A small access opening near the foot of a machine column, 73 mm wide and 17 mm high, needs a removable cover, 40 a year. Four M5 nuts sit in the panel round it, 93 mm apart across and 37 mm in height, centred on the opening. Another cover above and a cabinet lid below leave 65 mm of height. It keeps out dust, oil splashes and fingers, and carries no load.

With no load and a flat panel behind it, a flat plate is enough. It is laser-cut from 2.28 mm DC01 and painted.

At 113 × 57 it overlaps the opening by 20 on every side, which covers the nuts and leaves a narrow, even gap to its neighbours. Four 5.5 mm holes sit 10 from the edges, so the M5 heads stay well inside the outline. The corners have a radius of 3, which takes off the sharp point and holds paint.

A folded rim would stiffen it, but over spans of 93 and 37 mm between screws there is nothing to stiffen.

The part in build123d (millimetres):

```python
"""Foot cover, drawn where it sits on the machine: x from the column's front face, y up from the floor, its back on z = 0. The opening's centre is at (-540.5, 732.5)."""

from build123d import *

SKIN = 2.28
CLEAR = {3: 3.4, 4: 4.5, 5: 5.5, 6: 6.6, 8: 9, 10: 11, 12: 13.5, 16: 17.5, 20: 22}  # ISO 273 medium


def grid(xs, ys):
    return [(x, y) for x in xs for y in ys]


def middle(area):
    return (area[0] + area[1]) / 2, (area[2] + area[3]) / 2


def inset(area, by):
    return area[0] + by, area[1] - by, area[2] + by, area[3] - by


def corners(area):
    return grid(area[:2], area[2:])


FOOT_COVER, DUCT_COVER, VENT_PLATE = [(-597, -484, *z) for z in ((704, 761), (765, 1292), (1296, 1448))]
COVER_EDGE = 10


def panel(area, radius=0, plane=Plane.XY):
    with BuildSketch(plane) as sketch:
        with Locations(middle(area)):
            Rectangle(area[1] - area[0], area[3] - area[2])
        if radius:
            fillet(sketch.vertices(), radius)
    return sketch.sketch


def holes(places, d, plane=Plane.XY, depth=None):
    with Locations(*[plane.location * Pos(*p) for p in places]):
        Hole(d / 2, depth)


def cover_holes(area):
    return corners(inset(area, COVER_EDGE))


area = FOOT_COVER

with BuildPart() as sheet:
    extrude(panel(area, 3), SKIN)
    holes(cover_holes(area), CLEAR[5])

result = sheet.part
```
